The liquid tank of a spraying drone hangs in straps under a flat plate. The straps hold it up but not sideways. Eight of these parts, two on each side of the tank's raised top, must stop it shifting.

- The raised top is flat, 4.5 mm below the plate, and falls away at 45 degrees on all sides.
- The part sits between the plate and that slope, outside the flat top's edge.
- The full tank weighs about 12 kg. A jolt while carried pushes it sideways with half its weight, 60 N, onto two parts.
- It must take up the moulded tank's small size errors and not wear the wall.
- It stays with the plate when the tank is removed.
- Pesticide drips on it.
- 1,600 a year.

The gap is a wedge, so the part is one too. I cut it from bevelled EPDM strip, a rubber that stands weather and many water-based sprays and is soft enough not to wear the tank. A strip cut to length needs no mould.

The section starts 1 mm outside the flat top's edge and is 14 mm wide. It is 6.5 mm high there and 20.5 mm at the outside, following the 45 degree slope. Both heights are 1 mm more than the gap, so strapping up the tank squeezes the rubber and takes up moulding errors.

Each piece is 30 mm long. Half of the 60 N push becomes 42 N square to the slope, spread over 30 × 19.8 mm: 0.07 MPa, which rubber carries with little give. The flat top face is glued to the plate.

The part in CadQuery (millimetres):

```python
"""Tank chock. A wedge under the bottom plate, measured outward from the dome's top edge."""

import math
import cadquery as cq

BODY_Z, BODY_GAP, PLATE_T = 507, 44, 3
FLOOR_Z = BODY_Z - BODY_GAP / 2
BELLY_Z = FLOOR_Z - PLATE_T
TANK_Z = 305
TANK_SIZE = (320, 340, 120)
DOME_H = 52.5
TANK_SLOPE = 45
CHOCK_L = 30
CHOCK_FROM = 1
CHOCK_TO = 15
CHOCK_SQUEEZE = 1
STRAP_H = BELLY_Z - TANK_Z
DOME_GAP = STRAP_H - TANK_SIZE[2] - DOME_H
CHOCK_SECTION = [(CHOCK_FROM, 0), *[(y, -DOME_GAP - CHOCK_SQUEEZE - y * math.tan(math.radians(TANK_SLOPE))) for y in (CHOCK_FROM, CHOCK_TO)], (CHOCK_TO, 0)]

chock = cq.Workplane("YZ").polyline(CHOCK_SECTION).close().extrude(CHOCK_L / 2, both=True)

result = chock
```
